- Closes the bottom of a small wing lock and seats the spring that pushes the lock plate up.
- Datum: the middle of the spring's lower end, level with the housing's underside.
- Housing: nylon, underside 14.7 x 22 mm. The spring's axis is 10 mm from one long edge and central the other way. A 2.4 x 14.5 mm slot and a 5.6 mm bore open through it.
- Spring: 5 mm outside, 4 mm inside, 11.5 mm long as fitted. The plate's tongue reaches 5 mm down inside it. Pushes with about 4 N, and 5 N when the button is pressed 1.8 mm.
- The plate and spring go in from below before this part does.
- The wing's lower skin is 3 mm under the housing.
- 120 a year.

The load is tiny, 5 N, so what matters is closing the housing and giving the spring a flat seat. A plate 1.5 mm thick covers the whole underside, 14.7 x 22 mm. That gives the glue the full rim around the slot and uses half of the 3 mm above the skin.

A peg 3.4 mm across and 2 mm high stands up inside the spring. The housing's bore already keeps the spring upright; the peg centres its foot. It has 0.3 mm of play all round, so the coils don't bind, and it stays 2.7 mm short of the plate's tongue at full travel.

PA12 powder printing makes plate and peg in one, with no tool for 120 a year, and the nylon bonds with the same glue as the housing.

The model, in build123d:

```python
"""Lock cap. Z is up; the origin lies 17.7 above the middle of the spring's lower end."""

from build123d import *

BOND = 0.08
SEAM = 0.2  # half the gap at a take-apart joint
RIB = 3
JOINT_X = 567
LOCK_X = 559
LOCK_TRAVEL = 1.8
LOCK_SPRING = (5, 0.5, 11.5, 17)


def block(x0, x1, y0, y1, z0, z1):
    return Solid.make_box(x1 - x0, y1 - y0, z1 - z0, Plane((x0, y0, z0)))


def rod(d, start, way, length):
    return Solid.make_cylinder(d / 2, length, Plane(origin=start, z_dir=way))


LOCK_FACE = JOINT_X - SEAM - RIB - BOND - LOCK_X
PLATE_LOW, TANG = LOCK_TRAVEL - 8, 3.4
SPRING_SEAT = PLATE_LOW - LOCK_SPRING[2]

with BuildPart() as p:
    add(block(-10, LOCK_FACE, -11, 11, SPRING_SEAT - 1.5, SPRING_SEAT))
    add(rod(TANG, (0, 0, SPRING_SEAT), (0, 0, 1), 2))

result = p.part
```
